The rotor arm of a delivery drone folds by hand through 90° about a vertical pin, which also helps to hold the arm in flight.

- The fork measures 32 mm over two cheeks of 8 mm each. Its holes are 6 mm.
- Between the cheeks turns a tongue, 15.8 mm thick, with a bronze bush of 6 mm bore.
- In the worst gust the tongue pulls across the pin with 1.7 kN, if the lock beside it takes no share.
- The pin goes in from above. It must not work loose, yet must come out for service with simple tools.
- It lives outdoors in light rain.
- Quantity: 120 a year.

Shear is easy here: 1.7 kN over two sections of 27.8 mm² is about 31 MPa. Bending decides. Half the load acts about 8 mm from the middle of each cheek's support, giving 6.8 N m on 20.7 mm³, or 330 MPa. Annealed free-cutting stainless steel would yield, so the pin is turned from quenched and tempered 42CrMo4 and zinc plated against rain.

The shank is 5.95 mm, which leaves 0.05 mm of play in the 6 mm holes. A head, 10 mm across and 2 mm thick, rests on the upper cheek. Below the fork, a groove of 5 mm diameter takes an E-clip, which comes off with a screwdriver. The groove begins 32.2 mm under the head, so the clip clears the 32 mm fork by 0.2 mm and the groove stays outside the loaded length. A 0.5 mm chamfer leads the pin in.

The model, in build123d:

```python
"""Fold pin."""

from build123d import *

LEAD_IN = 0.5
BLOCK = 32
FOLD_PIN_D = 6
PIN_PLAY = 0.05


def half_section(profile):
    """A turned piece's half section from (radius, z) corners."""
    with BuildSketch(Plane.XZ) as section:
        Polygon(*profile, align=None)
    return section.sketch


def pin_profile(d, grip, head_d, head_t, groove_d, groove_w):
    """A headed pin along +z from the underside of its head, with a groove for an E-clip."""
    r, end = (d - PIN_PLAY) / 2, grip + groove_w + 1.5
    return [(0, -head_t), (head_d / 2, -head_t), (head_d / 2, 0), (r, 0), (r, grip), (groove_d / 2, grip), (groove_d / 2, grip + groove_w),
            (r, grip + groove_w), (r, end - LEAD_IN), (r - LEAD_IN, end), (0, end)]


FOLD_PIN = pin_profile(FOLD_PIN_D, BLOCK + 0.2, 10, 2, 5, 0.8)

with BuildPart() as pin:
    revolve(half_section(FOLD_PIN))

result = pin.part
```
